- Right half of the housing round a toy tank's barrel. Children will lift the tank by it: 6.9 N at the muzzle, 64 mm ahead of the turret.
- Datum: bore axis; x 0 at the tank's middle, to the tail; y up, mm. The left half meets it in the vertical plane through the axis.
- Barrel: tube 9.525 across, from x -90.7 to -13.7. A 4 mm hole runs right across it at x -41.7, and must draw in air behind each bead.
- Breech: 11.4 across, from x -19 back.
- Beads of up to 8 mm leave the muzzle.
- Turret front: opening 19.7 wide, clear back to x -15.8. Above it a window narrows evenly: at y 0 it is free from x -36 to -16.7 and 14.4 wide, at y 20 from x -34 to -17.9 and 12 wide.
- A peg of the turret, 4 x 2.4, rises to y -7.9 at x -20.3.
- Nothing may reach past x -100.
- 100,000 a year.

Lifting by the muzzle bends the housing by 6.9 N x 64 mm = 0.44 N m. A closed box 19.4 mm wide with 1.3 mm walls takes that at about 1.4 MPa, so ABS is ample and stiffness comes from the shape.

Split in the vertical plane, each half is an open shell that pulls off its mould sideways, with half-round seats for the barrel and breech in the seam. Two ribs, at x -34 and -56, carry the tube between its ends. The muzzle ends at x -92 with a mouth of 8.6 mm, clear of the largest bead.

At the rear a root block rises to y 15 through the turret's window, and a slot underneath drops over the peg, which takes a pull along the barrel. Two 1.7 mm screws enter from this side, one high in the root and one low near the muzzle, with their heads sunk. The rail and sight on top are for looks.

The barrel's cross hole draws its air through a vent in the lower wall, a notch at the seam from x -49 to -36 and 2 mm deep: 26 mm², as much as the hole's two mouths. Without it, the two ribs and the seam shut the hole in a room of about 2.5 cm³, while a bead draws 2.2 cm³ on its way from the hole to the muzzle. Leaks apart, the pressure behind it then falls by about a third, which can stop it in the barrel. Lifting bends the housing less at the vent, by 6.9 N x 56 mm = 0.39 N m at most, so the notched wall too stays at about 1.4 MPa.

CAD program (build123d, mm):

```python
"""Right shroud."""

import math
from build123d import *

ADD, CUT, COMMON = Mode.ADD, Mode.SUBTRACT, Mode.INTERSECT
SHROUD_WALL = 1.3
DRAFT, BORE_DRAFT = 1, 0.6
SHUT_DRAFT = 3.5  # of a notch's edges, where a mould's halves shut on each other
CORNER, RIB_ROOT = 0.6, 0.4  # radii inside the mouldings: between walls, and at the roots of ribs and bosses
SMALL_CLEAR = 1.9
SMALL_HEAD_ROOM = 3.5
MUZZLE_X = -92
SHROUD_HALF = 9.7
SHROUD = ([(-87, 0), (-86.8, 6), (-83, 11), (-16.4, 11), (-16, 0)], [(-9.4, 0), (-9.3, 5.2), (-3.7, SHROUD_HALF), (2.2, SHROUD_HALF), (6.3, 5.4), (6.4, 0)])
ROOT_BLOCK = ([(-32, 0), (-31.5, 8), (-18, 8), (-17.8, 0)], [(0, 0), (0.2, 6.5), (9, 6.5), (14.8, 3.6), (15, 0)], [(-31, -2), (-15, -2), (-15, 17), (-26, 17), (-31, 9.5)])
SHROUD_SCREWS, SHROUD_SEAT, SHROUD_PEG_X, SHROUD_BANDS = [(-23.5, 9), (-72, -6.7)], 2.5, -20.3, (-67.5, -76, -82.5)
SHROUD_RIBS = (-34, -56)
SHROUD_VENT, SHROUD_VENT_DEPTH = (-49, -36, -10.5, -7.5), 2  # through the lower wall, between the ribs; its depth is from the seam
RAIL_PADS = [(-71.5, -68), (-64, -55), (-50.5, -41), (-35, -31)]
TUBE_D = 9.525
TUBE_L = 77
BREECH_X = (-19, 3.2)
BREECH_D = 11.4
RUBBER_X = (-13.7, -8.7)


def polar(r, angle, at=(0, 0)):
    return (at[0] + r * math.cos(math.radians(angle)), at[1] + r * math.sin(math.radians(angle)))


def bearing(a, b):
    return math.degrees(math.atan2(b[1] - a[1], b[0] - a[0]))


def sense(points):
    return math.copysign(1, sum(a[0] * b[1] - a[1] * b[0] for a, b in zip(points, points[1:] + points[:1])))


def inset(points, by, opening=None):
    """An outline moved inward; its closing edge by `opening`, if that is given."""
    way, lines, corners = sense(points), [], []
    for k, (a, b) in enumerate(zip(points, points[1:] + points[:1])):
        nx, ny = polar(way, bearing(a, b) + 90)
        lines.append((nx, ny, nx * a[0] + ny * a[1] + (opening if opening is not None and k == len(points) - 1 else by)))
    for (a, b, c), (d, e, f) in zip(lines[-1:] + lines, lines):
        corners.append(((c * e - b * f) / (a * e - b * d), (a * f - c * d) / (a * e - b * d)))
    return corners


def polygon(points, r=0):
    with BuildSketch() as outline:
        Polygon(*points[:: int(sense(points))], align=None)
        if r:
            fillet(outline.vertices(), r)
    return outline.sketch


def rect(x0, x1, y0, y1, r=0):
    return polygon([(x0, y0), (x1, y0), (x1, y1), (x0, y1)], r)


def pad(outline, z0, z1, mode=ADD, draft=DRAFT):
    """A sketch drawn at z0 and extruded to z1, narrowing by its draft."""
    solid = extrude(outline, abs(z1 - z0), dir=(0, 0, 1), taper=draft, mode=Mode.PRIVATE)
    add((solid if (solid.center().Z > 0) == (z1 > z0) else solid.mirror(Plane.XY)).moved(Pos(0, 0, z0)), mode=mode)


def post(spots, d, z0, z1, mode=ADD, draft=BORE_DRAFT):
    """Round bosses or holes, d across at z0, narrowing toward z1."""
    height, stand = abs(z1 - z0), dict(rotation=(0 if z1 > z0 else 180, 0, 0), align=(Align.CENTER, Align.CENTER, Align.MIN), mode=mode)
    with Locations(*[(x, y, z0) for x, y in spots]):
        if draft:
            Cone(d / 2, d / 2 - height * math.tan(math.radians(draft)), height, **stand)
        else:
            Cylinder(d / 2, height, **stand)


def hole(spots, d, z0, z1, lead=0):
    """Straight cored holes from z0 to z1, with a lead-in at z0."""
    post(spots, d, z0, z1, CUT, 0)
    if lead:
        post(spots, d + 2 * lead, z0, z0 + math.copysign(lead, z1 - z0), CUT, 45)


def turned(profile, mode=ADD, axis=Axis.Z):
    """A profile of (r, z) revolved about z, or of (x, r) about x."""
    revolve(Plane.XZ * polygon(profile), axis, mode=mode)


def engrave(outlines, body, depth, aside=0):
    """Sinks outlines into the top of a body, to an even depth; with `aside`, into the flank that faces -y as well."""
    floor = body.moved(Pos(0, aside, -depth))
    z0, z1 = body.bounding_box().min.Z, body.bounding_box().max.Z
    add([extrude(o.moved(Pos(0, 0, z0 + 1)), z1 - z0, dir=(0, 0, 1), mode=Mode.PRIVATE).cut(floor) for o in outlines], mode=CUT)


def lies(edge, spans):
    """Whether an edge lies within spans of x, y and z; one value stands for the plane there."""
    box = edge.bounding_box()
    reach = {"x": (box.min.X, box.max.X), "y": (box.min.Y, box.max.Y), "z": (box.min.Z, box.max.Z)}
    limits = {axis: sorted(span) if isinstance(span, tuple) else (span - 0.02, span + 0.02) for axis, span in spans.items()}
    return all(low <= reach[axis][0] and reach[axis][1] <= high for axis, (low, high) in limits.items())


def round_corners(r, *places, but=None):
    """Rounds the inside corners of 60 degrees or more that lie in these places, each given by its spans."""
    sides = {edge: [] for edge in edges() if any(lies(edge, place) for place in places) and not (but and lies(edge, but))}
    for face in faces():
        for edge in face.edges():
            if edge in sides:
                sides[edge].append((face.normal_at(edge @ 0.5), edge % 0.5))
    fillet([edge for edge, ((a, along), *others) in sides.items() if any(a.cross(b).dot(along) < 0 and a.dot(b) < 0.5 for b, _ in others)], r)


def facets(side, front, plan=None, wall=0):
    """A faceted block from its side view, front view and plan. It stands on the edge that closes each view; with a wall, its room, open there."""
    opening = -1 if wall else 0
    foot, crown = side[0][1], side[1][1]
    with BuildPart() as block:
        extrude(Plane.XZ * polygon(inset(side, wall, opening)), 60, both=True)
        extrude(Plane.YZ * polygon(inset(front, wall, opening)), 120, both=True, mode=COMMON)
        if plan:
            way = math.copysign(1, crown - foot)
            pad(polygon(inset(plan, wall)), foot - 2 * way, foot + 36 * way, COMMON)
    return block.part


def rib(x0, x1, y0, y1, free, root):
    """A rib of that size at its free edge, which thickens toward its root."""
    grow = abs(root - free) * math.tan(math.radians(BORE_DRAFT))
    (x0, x1), (y0, y1) = sorted((x0, x1)), sorted((y0, y1))
    pad(rect(x0 - grow, x1 + grow, y0 - grow, y1 + grow), root, free, draft=BORE_DRAFT)


def shroud_notches():
    """The seats of the barrel and the breech's nose, the muzzle's mouth, and the slot for the turret's peg."""
    end = RUBBER_X[0] - TUBE_L - 0.1
    with BuildPart() as bore:
        turned([(MUZZLE_X - 1, 0), (MUZZLE_X - 1, 4.3), (end, 4.3), (end, TUBE_D / 2 + 0.05), (BREECH_X[0] - 0.1, TUBE_D / 2 + 0.05), (BREECH_X[0] - 0.1, BREECH_D / 2 + 0.05), (-15, BREECH_D / 2 + 0.05), (-15, 0)], axis=Axis.X)
    return [bore.part, Solid.make_box(4.2, 3.5, 2.6, Plane((SHROUD_PEG_X - 2.1, -10.5, -1.3)))]


def shroud_half():
    skin = facets(*SHROUD)
    with BuildPart() as muzzle:
        turned([(MUZZLE_X, 0), (MUZZLE_X + 0.3, 5.4), (MUZZLE_X + 1.5, 6.6), (-86, 6.8), (-86, 0)], axis=Axis.X)
        split(bisect_by=Plane.XY)
    add(skin)
    for x in SHROUD_BANDS:
        engrave([rect(x - 0.35, x + 0.35, -8.8, 5.9)], skin, 0.35)
    engrave([rect(-66, -29, 2.6, 3.2)], skin, 0.4)
    add([muzzle.part, facets(*ROOT_BLOCK)])
    add(facets([(-74, 0), (-72, 5), (-30, 5), (-29.9, 0)], [(5.6, 0), (5.7, 4.8), (7.4, 3.3), (7.5, 0)]))  # rail
    add(facets([(-86.5, 0), (-84, 5.4), (-77, 5.4), (-75, 0)], [(5.4, 0), (5.5, 5.2), (8.7, 1.8), (8.8, 0)]))  # front sight
    for x0, x1 in RAIL_PADS:
        pad(rect(x0, x1, 7, 7.95), 0, 2, draft=3)
    add([facets(*SHROUD, wall=SHROUD_WALL), facets(*ROOT_BLOCK, wall=SHROUD_WALL)], mode=CUT)
    with BuildPart() as inside:
        for x in SHROUD_RIBS:  # they carry the barrel
            rib(x - 0.55, x + 0.55, -9, 6, 0, SHROUD_HALF)
        post(SHROUD_SCREWS, 4, SHROUD_HALF, 0)
        add(facets(*SHROUD, wall=0.6).fuse(facets(*ROOT_BLOCK, wall=0.6)), mode=COMMON)
    add(inside.part)
    add(shroud_notches(), mode=CUT)
    round_corners(CORNER, *[dict(x=x, y=(-8.2, 5.2), z=(-1, 8.5)) for x in ((-86, -83), (-17.7, -17.3))])  # the end walls
    round_corners(CORNER, *[dict(x=x, y=(4.6, 14), z=(-1, 5.3)) for x in ((-30, -26), (-19.3, -19))], but=dict(y=(5, 6)))  # those of the root block, but for the breech's seat
    round_corners(RIB_ROOT, *[dict(x=(x - 1, x + 1), y=(-8.2, 5.2), z=(-1, 8.5)) for x in SHROUD_RIBS], but=dict(y=(4.9, 5.2)))


with BuildPart() as half:
    shroud_half()
    with BuildPart(mode=Mode.PRIVATE) as wells:  # the screws' heads lie sunk
        post(SHROUD_SCREWS, SMALL_HEAD_ROOM + 2.1, SHROUD_HALF, 1.3)
        add(facets(*SHROUD, wall=0.6).fuse(facets(*ROOT_BLOCK, wall=0.6)), mode=COMMON)
        add(shroud_notches()[0], mode=CUT)
    add(wells.part)
    post(SHROUD_SCREWS, SMALL_HEAD_ROOM + 0.1, SHROUD_HALF + 1, SHROUD_SEAT, CUT)
    hole(SHROUD_SCREWS, SMALL_CLEAR, 0, 3)
    pad(rect(*SHROUD_VENT), 0, SHROUD_VENT_DEPTH, CUT, SHUT_DRAFT)  # lets air in to the barrel's cross hole
    mirror(about=Plane.XY, mode=Mode.REPLACE)

result = half.part
```
